We need a bracket that holds the throttle servo in front of the engine plate of a small petrol aircraft engine. Forty a year.

Datum: the servo's shaft axis at the face of its case; x out along the shaft, y up, z forward. The case fills x -36 to 0, y -8 to 22, z -5 to 5. Its two lugs are 2 mm thick, centred on z = 0, with 2.4 mm holes at (-18, -12) and (-18, 26). The plate's front face lies at z = -30.96 and has two 3.4 mm holes at (-23, 3) and (-9, 3), reached from behind.

The link pulls along y at x = 7, with up to 55 N in mid-travel, at z = -20, and up to 69 N at the ends, where the arm stands 37.5° over and the pull lies at z = -16. Keep x above 0 free for the servo's arm. The carburettor's underside is at y = 32. Expect engine vibration, warmth and drips of petrol.

The servo stands 26 mm off the plate, and the link pulls to one side of the screws, so I want a solid block rather than a bent strip. The block is 24 x 15 mm and carries a 4 mm plate, 14 x 45, behind the servo. Two 7 mm posts rise from it to the undersides of the lugs, which leaves 0.2 mm behind the case, so the lugs alone locate it.

Pull times offset, 69 N x 23 mm, is 1.6 N·m. Over screws 14 mm apart that is about 113 N each, or nearly 150 N on one with the pull itself. The pull also tips the block about its lower edge, 6 mm from the screws: 69 N x 15 mm draws about 86 N on each. Both are little for M3. Their 4 mm bores are 8 deep for brass inserts, as nylon threads would wear under vibration and refitting. The posts get 1.7 mm pilots for thread-forming screws.

Sintered PA12 stands petrol and makes block, plate and posts in one piece without a tool.

The part in build123d (millimetres):

```python
"""Throttle bracket."""

from build123d import *

PLATE = 3.04  # aluminium sheet
PILOT = {2.2: 1.7, 2.9: 2.3}  # holes for thread-forming screws
SERVO_LUGS = ((-18, -12), (-18, 26))
THROTTLE_ROD = 45
THROTTLE_Y = -34
THROTTLE_X = 16
BRACKET_SCREWS = ((-7, -42), (7, -42))  # the throttle servo rides on the engine plate


def slab(x0, x1, y0, y1, z0, z1):
    return Solid.make_box(abs(x1 - x0), abs(y1 - y0), abs(z1 - z0), Plane((min(x0, x1), min(y0, y1), min(z0, z1))))


def rod(a, b, d):
    way = Vector(b) - Vector(a)
    return Solid.make_cylinder(d / 2, way.length, Plane(origin=a, z_dir=way))


def post(x, y, z0, z1, d):
    return rod((x, y, z0), (x, y, z1), d)


def remove(*tools):
    add(list(tools), mode=Mode.SUBTRACT)


plate, screws = THROTTLE_Y + PLATE, [(x - THROTTLE_X, z + THROTTLE_ROD) for x, z in BRACKET_SCREWS]
(x0, y), (x1, _), (lug_x, low), (_, high) = *screws, *SERVO_LUGS
with BuildPart() as bracket:
    add(slab(x0 - 5, x1 + 5, y - 6, y + 9, plate, -5.2))
    add(slab(lug_x - 7, lug_x + 7, low - 3.5, high + 3.5, -9.2, -5.2))
    add([post(*at, -8, -1, 7) for at in SERVO_LUGS])
    remove(*(post(*at, -9.2, 0, PILOT[2.2]) for at in SERVO_LUGS), *(post(*at, plate, plate + 8, 4) for at in screws))

result = bracket.part
```
